Design the case of a small worm reducer; 30,000 a year. Datum: output axis at mid-width, x towards the motor, y up, z front. Worm axis: y 25.

- Output bearings: 42 x 8 from z 7.5, with 0.3 shim and circlip; 37 x 9 from z -7.5 to -16.5, with 0.3 shim behind it. Seals 42 x 7 front, 32 x 7 rear.
- Worm bearings: 26 x 8, x -27 to -19, with 0.3 shim and circlip; 26 x 5, x 23 to 28, floating. Seal 28 x 7 ends at x 40; cap 28 x 4 at the closed end.
- The 41.6 mm wheel enters from the front. The worm, with collars of 13.5 and (at x 23) 19.5, follows from the motor end, 2.5 high.
- Motor: face x 45, spigot 50, four M5 on a 65 circle, 45°.
- Mounting: y -35 and 48, M5 at 45 x 34; x -35, M5 at y 35.5 and -22.2, 34 apart. Sides: 45 spigots, faces z ±22.5, three M6 on a 55 circle at 10, 170, 270°.

Carries 12 Nm, 600 N worm thrust and 22 W heat, oil-tight.

The wheel fits through the front seal bore, so the case needs no cover or joint. The 42 mm bore leaves a 1.5 mm wall in the front spigot. The rear bearing seat is smaller, so both output seats are bored from the front.

At this volume I choose pressure die casting in A380, parted at mid-width, with slides for base, top and both ends. Most outer walls have 1 to 1.5° draft. The spigots, lugs and motor face carry 0.5 mm for machining.

The worm tunnel is cast 20 mm at its middle, which lets the worm pass 2.5 mm high. The floating bearing's bore runs in to x 19, giving the raised worm's collar room as well.

A shoulder at x -19 and a circlip groove hold the fixed bearing against 600 N both ways. A 32 mm barrel leaves 3 mm round the worm bearings, and 2.2 mm where it is cut back for the upper end nuts.

Open 6 mm slots in 5 mm pads take the M5 screws. Fins under 2 mm thick at their tips, between the pads, shed heat.

CAD program (build123d, mm):

```python
"""Housing."""

from math import cos, radians, sin, tan
from build123d import *

CENTRES = 25
LENGTH, WIDTH, BASE, TOP = 70, 42, 35, 48
HEIGHT, MIDDLE, END = BASE + TOP, (TOP - BASE) / 2, LENGTH / 2
DRAFT, EDGE, BLEND, ROUND = 1.5, 0.5, 0.8, 1.2
STOCK = 0.5  # on the casting's machined faces
PLATE, RELIEF, CORNER = 5, 1, 3  # the mounting pads stand RELIEF proud of the frame
PAD_X, PAD_LOW, PAD_HIGH = 15.5, -15, 29  # where the pads begin
SLOT, SLOT_X, SLOT_Z, SLOT_LOW, SLOT_HIGH = 6, 45, 34, -22.2, 35.5
NUT_ROOM = (9.5, 10)  # across and long, for an M5 nut beside the barrel
WEB_Z, FLARE = 8, 4  # the side webs flare out to the frame
BOSS_D, BOSS_Z = 49.5, 21.8
SPIGOT_D, SPIGOT_Z, FACE_Z = 45, 25, 22.5  # 45 h8, for an output flange or torque arm
LUG_CIRCLE, LUG_HOLE, LUG_ANGLES = 55, 6.5, (10, 170, 270)
LUG_R, LUG_ROOT, LUG_HIGH, LUG_FLANK, LUG_ROUND = 32.6, 14, 13, 79, 3
TUNNEL_D, BARREL_D, BARREL_X, RING_D = 25.5, 32, 16, 33
SWELL_X, SWELL_D = 25.5, 34.5  # the motor-side barrel swells into the frame
RIB, RIB_Z, TOP_RIB = 2, 19.5, (29, -12.5, 12.5)  # height, from x, to x
SIDE_RIBS = [(23, 14.5, 31), (17, 21.5, 31), (-13, 19, 31)]
BAND, BAND_DEPTH, VEE_DEPTH, VEE_ANGLE = 22, 1.5, 4.5, 25  # finned band between the pads, with sloping sides
FIN, FIN_PITCH, FIN_END, FIN_DEPTH, FIN_CORNER, FIN_ARC = 1.7, 6, 25, 11, 10, (178.5, 335)
END_POCKET, WELL_D, WELL_DEPTH = (27, 31.5), 9.5, 4
PANEL_Z, PANEL_X, PANEL_DEPTH, STRIP_DEPTH = (13, 18), 14.3, 2.2, 1.3  # sunk panels on top and cap end
SHOULDER_Y, SHOULDER_Z = 43, 8.5  # the upper pads lean in to the cap's ring
CORE_X, CORE_Y, CORE_Z = (25.2, 29.2), (-10.5, -3.5), 1.5  # cores out the motor-side corner
STAY, STAY_Z, STAY_TOP, GUSSET_Y = 3, 10, 46, (-6, -13)  # ribs from the body to the flange
FLANGE_X, FLANGE_D, FLANGE_T, DISH_D, DISH_X = 45, 80, 5.2, 55, 37.2
RECESS_D, RECESS_DEPTH, MOTOR_CIRCLE, MOTOR_SLOT, SLOT_MOUTH = 50, 3, 65, 5.5, 1.2
FIXED_BEARING = (10, 26, 8)
FRONT_BEARING, REAR_BEARING = (20, 42, 8), (20, 37, 9)  # ISO 15: 16004 and 6904
REAR_SEAL = (20, 32, 7)
INPUT_SEAL = (17, 28, 7)  # DIN 3760
CAP_D = 28
CAP_W = 4
LARGE_CLIP, SMALL_CLIP = (44.5, 1.75, 5.9, 4.1, 2.5, 7.1), (27.2, 1.2, 4.7, 2.8, 2, 5.3)  # DIN 472
SHIM = 0.3
CLIP_PLAY, SEAT_PLAY = 0.1, 0.3
SLIDE = 0.01
REGISTER = 0.02
HUB_Z, CHAMBER_Z = 7.5, -6.5  # the output bearings' inner faces; the wheel chamber's floor
FIXED_X = -19
FREE_FLOOR = 19
HOLLOW_D, HOLLOW_X, TUNNEL_BORE = 46, 40, 20  # as cast
LEAD_IN, LEAD_IN_ANGLE = 0.7, 30
FRONT_BACK, FIXED_BACK, REAR_BACK = HUB_Z + FRONT_BEARING[2], FIXED_X - FIXED_BEARING[2], -HUB_Z - REAR_BEARING[2]
FRONT_CLIP_Z, FIXED_CLIP_X = FRONT_BACK + SHIM - CLIP_PLAY, FIXED_BACK - SHIM + CLIP_PLAY  # the grooves' inner walls
FRONT_SEAT_D, REAR_SEAT_D, WORM_SEAT_D = (b[1] + SLIDE for b in (FRONT_BEARING, REAR_BEARING, FIXED_BEARING))
CAP_FLOOR, INPUT_FLOOR = CAP_W + SEAT_PLAY - END, HOLLOW_X - INPUT_SEAL[2] - SEAT_PLAY
REAR_SEAT_Z, SEAL_Z = REAR_BACK - SHIM, SPIGOT_Z - SEAT_PLAY
LEDGE_D, LEDGE_Z = 30, REAR_SEAL[2] - SEAL_Z  # the rear seal is pressed against this ledge
WORM_AXIS = Axis((0, CENTRES, 0), (1, 0, 0))
WORM_PLANE = Plane((0, CENTRES, 0), x_dir=(0, 1, 0), z_dir=(1, 0, 0))
TOP_FACE = Plane((0, TOP - RELIEF, 0), x_dir=(-1, 0, 0), z_dir=(0, 1, 0))
BASE_FACE = Plane.XZ.offset(BASE - RELIEF)
CAP_FACE = Plane((RELIEF - END, 0, 0), x_dir=(0, -1, 0), z_dir=(-1, 0, 0))
MOUTH = LEAD_IN * tan(radians(LEAD_IN_ANGLE))


def turned(*points):
    """A solid of revolution about z, from its half section as (radius, z)."""
    with BuildPart() as part:
        with BuildSketch(Plane.XZ):
            Polygon(*points, align=None)
        revolve(axis=Axis.Z)
    return part.part


def walls(part):
    return ShapeList(f for f in part.faces() if abs(f.normal_at().Z) < 0.001)


def roots(part):
    """Where the last feature meets the rest, clear of the parting plane."""
    return [e for e in part.edges(Select.NEW) if e.center().Z > EDGE]


def open_slot(width):
    """A bolt slot about the origin that opens, with draft, toward +x."""
    r, a = width / 2, radians(DRAFT)
    x, y, reach = -r * sin(a), r * cos(a), 2 * width
    with BuildSketch() as slot:
        with BuildLine():
            ThreePointArc((x, y), (-r, 0), (x, -y))
            Polyline((x, -y), (x + reach, -y - reach * tan(a)), (x + reach, y + reach * tan(a)), (x, y))
        make_face()
    return slot.sketch


def pocket(face, along, across, depth, slope=2 * DRAFT):
    """A drafted and blended pocket in a face; slope is the draft of its outer side."""
    with BuildPart() as tool:
        with BuildSketch(), Locations((sum(along) / 2, sum(across) / 2)):
            Rectangle(abs(along[1] - along[0]), across[1] - across[0])
        extrude(amount=-depth)
        draft(walls(tool).sort_by(Axis.Y)[-1], Plane.YX, slope)
        draft(walls(tool), Plane.YX, 2 * DRAFT)
        fillet(tool.edges() - tool.edges().group_by(Axis.Z)[-1], EDGE if slope > 2 * DRAFT else BLEND)
    return face * tool.part


def side_pocket():
    """The hollow between the frame and the side web."""
    with BuildPart() as tool:
        with BuildSketch(Plane.XY.offset(WEB_Z)), Locations((0, MIDDLE)):
            Rectangle(LENGTH - 2 * PLATE, HEIGHT - 2 * PLATE)
        extrude(amount=WIDTH / 2)
        draft(walls(tool), Plane.YX.offset(-WIDTH / 2), DRAFT)
        chamfer(tool.edges().group_by(Axis.Z)[0], FLARE)
        fillet(tool.edges() - tool.edges().group_by(Axis.Z)[-1], ROUND)
    return tool.part


def nut_room():
    with BuildPart() as tool:
        with BuildSketch(Plane.YZ.offset(-END)), Locations((SLOT_HIGH, SLOT_Z / 2)):
            add(open_slot(NUT_ROOM[0]), rotation=90)
        extrude(amount=PLATE + NUT_ROOM[1])
        chamfer(tool.faces().sort_by(Axis.X)[-1].edges(), ROUND)
        add(side_pocket(), mode=Mode.INTERSECT)
    return tool.part


def lug():
    with BuildPart() as part:
        with BuildSketch():
            with Locations((0, LUG_R)):
                Trapezoid(LUG_ROOT, LUG_HIGH, LUG_FLANK, align=(Align.CENTER, Align.MAX))
            fillet(vertices().group_by(Axis.Y)[-1], LUG_ROUND)
        extrude(amount=FACE_Z + STOCK)
        draft(walls(part), Plane.XY, 1)
        fillet(part.edges().group_by(Axis.Z)[-1], 2 * BLEND)
    return part.part


def output_boss():
    """Bearing boss with its three bolt lugs."""
    with BuildPart() as boss:
        with BuildSketch():
            Circle(BOSS_D / 2)
        extrude(amount=BOSS_Z, taper=1)
        fillet(boss.edges().sort_by(Axis.Z)[-1], ROUND)
        with Locations(*[Rot(0, 0, a - 90) for a in LUG_ANGLES]):
            add(lug())
        fillet(roots(boss), EDGE)
    return boss.part


def rib(y, x0, x1):
    with BuildPart() as part:
        with BuildSketch(Plane.XY.offset(WEB_Z - 1)), Locations(((x0 + x1) / 2, y)):
            Rectangle(x1 - x0, RIB)
        extrude(amount=RIB_Z - WEB_Z + 1)
        draft(walls(part), Plane.XY.offset(WEB_Z), DRAFT)
        fillet(part.edges() - part.edges().group_by(Axis.Z)[0], EDGE)
    return part.part


def frame():
    """The front half of the frame, with its pads, bolt slots and cooling fins."""
    rim = WIDTH / 2 - RELIEF
    groove, vee = (FIN / 2, FIN_PITCH - FIN / 2), (FIN_PITCH + FIN / 2, BAND / 2 - 0.3)
    with BuildPart() as part:
        with BuildSketch(Plane.XY.offset(BAND / 2)):  # pads
            with Locations((0, MIDDLE)):
                Rectangle(LENGTH, HEIGHT)
            chamfer(vertices(), CORNER)
            Rectangle(2 * PAD_X, 2 * HEIGHT, mode=Mode.SUBTRACT)
            with Locations((0, (PAD_LOW + PAD_HIGH) / 2)):
                Rectangle(2 * LENGTH, PAD_HIGH - PAD_LOW, mode=Mode.SUBTRACT)
            fillet(vertices(), BLEND)
        extrude(amount=(WIDTH - BAND) / 2)
        with BuildSketch(), Locations((0, MIDDLE)):
            Rectangle(LENGTH - 2 * RELIEF, HEIGHT - 2 * RELIEF)
            chamfer(vertices(), CORNER / 2)
        extrude(amount=rim)
        draft([f for f in part.faces().filter_by(Axis.X) if f.center().X > END - PLATE], Plane.XY.offset(BAND / 2), 1)
        add(side_pocket(), mode=Mode.SUBTRACT)
        with BuildSketch(Plane.XZ.offset(-TOP), Plane.XZ.offset(BASE)):  # bolt slots
            with Locations((-SLOT_X / 2, SLOT_Z / 2), (SLOT_X / 2, SLOT_Z / 2)):
                add(open_slot(SLOT), rotation=90)
        with BuildSketch(Plane.YZ.offset(-END)):
            with Locations((SLOT_LOW, SLOT_Z / 2), (SLOT_HIGH, SLOT_Z / 2)):
                add(open_slot(SLOT), rotation=90)
        extrude(amount=PLATE + 1, both=True, mode=Mode.SUBTRACT)
        fillet(part.edges().group_by(Axis.Z)[-1], EDGE)
        fillet([e for e in part.edges() if abs(e.center().Z - rim) < 0.1 and e.length > PLATE], EDGE)

        add(pocket(TOP_FACE, (-FIN_END, FIN_END), groove, FIN_DEPTH), mode=Mode.SUBTRACT)  # top fins
        add(pocket(TOP_FACE, (-FIN_END, FIN_END), vee, VEE_DEPTH, VEE_ANGLE), mode=Mode.SUBTRACT)
        for side in (-1, 1):
            add(pocket(TOP_FACE, [side * x for x in END_POCKET], (-FIN, vee[1]), VEE_DEPTH, VEE_ANGLE), mode=Mode.SUBTRACT)
        add(pocket(TOP_FACE, (-PANEL_X, PANEL_X), PANEL_Z, PANEL_DEPTH), mode=Mode.SUBTRACT)
        with Locations(TOP_FACE * Pos(0, FIN_PITCH, -WELL_DEPTH / 2)):  # a round well parts the outer fin
            Cone(WELL_D / 2 - EDGE, WELL_D / 2, WELL_DEPTH, mode=Mode.SUBTRACT)

        with BuildSketch(Plane.XZ.rotated((0, 0, FIN_ARC[0]))), Locations((BOSS_D / 2 - 1, FIN_PITCH / 2)):  # lower fins
            Trapezoid(FIN_PITCH - FIN + 0.6, CENTRES, 90 - DRAFT, rotation=90, align=(Align.CENTER, Align.MAX))
        revolve(axis=Axis.Z, revolution_arc=FIN_ARC[1] - FIN_ARC[0], mode=Mode.SUBTRACT)
        add(pocket(BASE_FACE, (-END - 1, END + 1), vee, VEE_DEPTH, VEE_ANGLE), mode=Mode.SUBTRACT)
        add(pocket(CAP_FACE, (-1, BASE + 1), vee, VEE_DEPTH, VEE_ANGLE), mode=Mode.SUBTRACT)
        with BuildSketch(), Locations((RELIEF - END, RELIEF - BASE), (END - RELIEF, RELIEF - BASE)):
            RegularPolygon(FIN_CORNER, 4)
        extrude(amount=WEB_Z, mode=Mode.SUBTRACT)
        add(pocket(CAP_FACE, (-CENTRES, BASE + 1), (-FIN, vee[1]), BAND_DEPTH, VEE_ANGLE), mode=Mode.SUBTRACT)
        add(pocket(CAP_FACE, (-CENTRES, -PAD_LOW - EDGE), PANEL_Z, STRIP_DEPTH), mode=Mode.SUBTRACT)
    return part.part


def housing_half():
    """The frame with the worm tunnel, the output boss and the side ribs."""
    with BuildPart() as half:
        add(frame())
        with BuildSketch(Plane.XZ.offset(-CENTRES)):  # worm tunnel, with a barrel round each bearing
            Rectangle(2 * BARREL_X, TUNNEL_D / 2, align=(Align.CENTER, Align.MAX))
            Polygon((BARREL_X - 1.5, 0), (BARREL_X, -BARREL_D / 2), (END - 3, -BARREL_D / 2), (END - 3, 0), align=None)
            mirror(about=Plane.YZ)
            fillet([v for v in vertices() if abs(v.X) <= BARREL_X + 1], ROUND)
        revolve(axis=WORM_AXIS)
        fillet(roots(half), BLEND)
        add(nut_room(), mode=Mode.SUBTRACT)
        with BuildSketch(Plane.YZ.offset(-END)):  # ring round the cap
            with Locations((CENTRES, 0)):
                Circle(RING_D / 2)
            Polygon((SHOULDER_Y, BAND / 2), (SLOT_HIGH, BAND / 2), (CENTRES + CAP_D / 2, SHOULDER_Z), align=None)
        extrude(amount=PLATE - RELIEF)
        split(bisect_by=Plane.XY)
        add(output_boss())
        for sizes in [TOP_RIB, *SIDE_RIBS, *[(y, -x1, -x0) for y, x0, x1 in SIDE_RIBS]]:
            add(rib(*sizes))
            fillet(roots(half), EDGE)
        with Locations(WORM_PLANE):
            add(turned((BARREL_D / 2 - EDGE, SWELL_X), (SWELL_D / 2, END - PLATE), (BARREL_D / 2 - EDGE, END - PLATE)))
        split(bisect_by=Plane.XY)
        add(pocket(Plane.XY.offset(WEB_Z + FLARE), CORE_X, CORE_Y, WEB_Z + FLARE - CORE_Z), mode=Mode.SUBTRACT)
        with BuildSketch(Plane.XY.offset(BOSS_Z)):
            Circle(SPIGOT_D / 2 + STOCK)
        extrude(amount=SPIGOT_Z + STOCK - BOSS_Z, taper=2 * DRAFT)
    return half.part


def motor_flange():
    """Dished flange on a short neck; its back is coned for draft."""
    back, face, lean = FLANGE_X - FLANGE_T, FLANGE_X + STOCK, 0.5
    floor, recess = face - RECESS_DEPTH, RECESS_D / 2 - STOCK
    with BuildPart() as flange:
        with BuildSketch(Plane.XZ):
            Polygon((0, END - 2), (BARREL_D / 2, END - 2), (BARREL_D / 2, DISH_X - lean), (DISH_D / 2 - lean, DISH_X),
                    (DISH_D / 2, back - lean), (FLANGE_D / 2, back), (FLANGE_D / 2, face), (recess, face),
                    (recess - 0.2, floor), (HOLLOW_D / 2, floor), (HOLLOW_D / 2 - 1, HOLLOW_X), (0, HOLLOW_X), align=None)
            fillet([v for v in vertices() if v.X > RECESS_D / 2], ROUND)
        revolve(axis=Axis.Z)
    return WORM_PLANE * flange.part


def motor_slots():
    """Four open slots for the motor's M5 screws, eased at the rim."""
    with BuildPart() as slot:
        with BuildSketch(Plane.XY.offset(FLANGE_X - FLANGE_T - 1)):
            add(open_slot(MOTOR_SLOT))
            with Locations(((FLANGE_D - MOTOR_CIRCLE) / 2 + SLOT_MOUTH, 0)):
                RegularPolygon(MOTOR_SLOT / 2 + 2 * SLOT_MOUTH, 4)
            fillet([v for v in vertices() if 0 < v.X < (FLANGE_D - MOTOR_CIRCLE) / 2], ROUND)
        extrude(amount=FLANGE_T + 2)
        draft(walls(slot), Plane.YX.offset(FLANGE_T - FLANGE_X), DRAFT)
    return [WORM_PLANE * place * slot.part for place in PolarLocations(MOTOR_CIRCLE / 2, 4, 45)]


def housing_blank():
    """The outside as cast, with stock on the spigots, lugs and motor face."""
    with BuildPart() as body:
        add(housing_half())
        with Locations((END + 1, STAY_TOP, STAY_Z)):  # stay above the neck
            Box(PLATE + 1, STAY_TOP - CENTRES, STAY, align=(Align.CENTER, Align.MAX, Align.CENTER))
        with BuildSketch():  # gusset under the neck
            Polygon((END - 2, CENTRES), (END - 2, GUSSET_Y[0]), (HOLLOW_X, GUSSET_Y[1]), (DISH_X + 2, CENTRES), align=None)
        extrude(amount=CORE_Z)
        mirror(about=Plane.XY)
        add(motor_flange())
    return body.part


def tunnel_core():
    r = TUNNEL_BORE / 2
    wide = r + END * tan(radians(DRAFT))
    return WORM_PLANE * turned((0, -END), (wide, -END), (r, 0), (wide, END), (0, END))


def seat_wall(r, face, floor):
    """A bore's wall as (radius, z), from its lead-in down to its floor."""
    return [(r + MOUTH, face), (r, face + (LEAD_IN if floor > face else -LEAD_IN)), (r, floor)]


front, rear, seal, ledge = FRONT_SEAT_D / 2, REAR_SEAT_D / 2, REAR_SEAL[1] / 2, LEDGE_D / 2
cap, seat, inlet = CAP_D / 2, WORM_SEAT_D / 2, INPUT_SEAL[1] / 2
spigot, recess = (SPIGOT_D - REGISTER) / 2, (RECESS_D + REGISTER) / 2
with BuildPart() as housing:
    add(housing_blank())
    with Locations(Plane.XY, Plane.YX):  # side faces and spigots
        add(turned((0, SPIGOT_Z), (spigot, SPIGOT_Z), (spigot, FACE_Z), (END, FACE_Z),
                   (END, SPIGOT_Z + 1), (0, SPIGOT_Z + 1)), mode=Mode.SUBTRACT)
    add([tunnel_core(), *motor_slots()], mode=Mode.SUBTRACT)
    add(turned((0, SPIGOT_Z), *seat_wall(front, SPIGOT_Z, CHAMBER_Z), *seat_wall(rear, CHAMBER_Z, REAR_SEAT_Z),
               (ledge, REAR_SEAT_Z), (ledge, LEDGE_Z), *seat_wall(seal, -SPIGOT_Z, LEDGE_Z)[::-1],
               (0, -SPIGOT_Z)), mode=Mode.SUBTRACT)  # output seats
    with Locations(WORM_PLANE):  # motor face and worm seats
        add(turned((0, FLANGE_X - RECESS_DEPTH), (recess, FLANGE_X - RECESS_DEPTH), (recess, FLANGE_X),
                   (FLANGE_D, FLANGE_X), (FLANGE_D, FLANGE_X + 1), (0, FLANGE_X + 1)), mode=Mode.SUBTRACT)
        for r, face, step, floor in ((cap, -END, CAP_FLOOR, FIXED_X), (inlet, HOLLOW_X, INPUT_FLOOR, FREE_FLOOR)):
            add(turned((0, face), *seat_wall(r, face, step), *seat_wall(seat, step, floor), (0, floor)), mode=Mode.SUBTRACT)
    for plane, clip, way in ((Plane.XY.offset(FRONT_CLIP_Z), LARGE_CLIP, 1), (WORM_PLANE.offset(FIXED_CLIP_X), SMALL_CLIP, -1)):
        with BuildSketch(plane):  # DIN 472 grooves
            Circle(clip[0] / 2)
        extrude(amount=way * (clip[1] + CLIP_PLAY), mode=Mode.SUBTRACT)
    with Locations(*[Rot(0, 0, a) * Pos(LUG_CIRCLE / 2, 0) for a in LUG_ANGLES]):
        Hole(LUG_HOLE / 2)

result = housing.part
```
